Shaft for a small 3 V motor, 16,500 rpm free, 1.2 mN m stalled. All positions are from the outside of the housing's closed front end, plus rearward.

Front bearing: bore 2.05, −1.7 to 1.1. Rear bearing: bore 2.05, 24.5 to 27.3. Between them it carries, by grip alone, a spacer (bore 2.0) from 1.75 to 3.5, a steel core (bore 2.02) from 5 to 14, and the commutator's neck (bore 2.07) from 15.5 to 17.9; the rest of the commutator, to 24.1, is bored 2.0. Loose washers bored 2.1 sit just outside the spacer and the commutator.

Customers push on gears bored 1.9 to 1.95 and pull them off with up to 30 N. They need at least 6.5 of clear length ahead of −1.7. Leave at least 1 standing out behind 27.3, as a rest while a gear is pushed on. 2,000,000 a year.

Strength isn't the issue: 1.2 N mm twists a 2 mm shaft with under 1 MPa. Wear in two plain bearings and repeated gear fitting are, so it is 420 stainless steel, hardened and ground.

The shaft is 2.0 across and 38 long, from −9.2 to 28.8. That leaves 7.5 for gears and a 1.5 stub behind. Both ends have 0.2 chamfers to start gears and bearings.

A straight knurl, 2.1 over its crests, grips the core, spacer and commutator neck without glue or a key. It runs from 11.15 to 27.1 behind the output end: it starts 0.2 inside the spacer, so the washers stay on smooth shaft, and ends with the neck. The core goes on from one end and the spacer from the other, over plain shaft, and neither scrapes a bearing surface. The wire is cut, pointed and knurled before hardening; grinding then finishes only the two plain lengths.

The model, in CadQuery:

```python
"""Shaft. z runs rearward from the output end, which lies 9.2 ahead of the housing's closed front end."""

import cadquery as cq

CAN_T = 0.5
NOSE_H = 1.7
DENT_Z = 3.5
SHAFT_D, SHAFT_L, SHAFT_OUT, SHAFT_CHAMFER = 2, 38, 7.5, 0.2  # for push-on pinions and propellers of the 2 mm series
KNURL_D = 2.1  # straight knurl under the spacer, the stack and the commutator's neck
BUSH_FLANGE_T = 0.6
WASHER_T = 0.25
END_PLAY = 0.3
FRONT_WASHERS = 2  # they set the end play: a long rotor takes one fewer, a short rotor one more
SHAFT_Z = -NOSE_H - SHAFT_OUT
BUSH_L = NOSE_H + CAN_T + BUSH_FLANGE_T
BUSH_Z = -NOSE_H
MAGNET_L = 12
LAMINATIONS = 18
LAMINATION_T = 0.5
HUB_H = 1.5
STACK_L = LAMINATIONS * LAMINATION_T
STACK_Z = DENT_Z + (MAGNET_L - STACK_L) / 2
LEAD_IN = 0.2
NECK_L = 2.4
SPACER_Z = BUSH_Z + BUSH_L + END_PLAY / 2 + FRONT_WASHERS * WASHER_T
SLEEVE_Z = STACK_Z + STACK_L + HUB_H
KNURL_FROM, KNURL_TO = SPACER_Z + LEAD_IN - SHAFT_Z, SLEEVE_Z + NECK_L - SHAFT_Z  # from the output end

knurl = cq.Workplane("XY").workplane(offset=KNURL_FROM).circle(KNURL_D / 2).extrude(KNURL_TO - KNURL_FROM)

shaft = (
    cq.Workplane("XY")
    .circle(SHAFT_D / 2)
    .extrude(SHAFT_L)
    .edges("%CIRCLE")
    .chamfer(SHAFT_CHAMFER)
    .union(knurl)
)

result = shaft
```
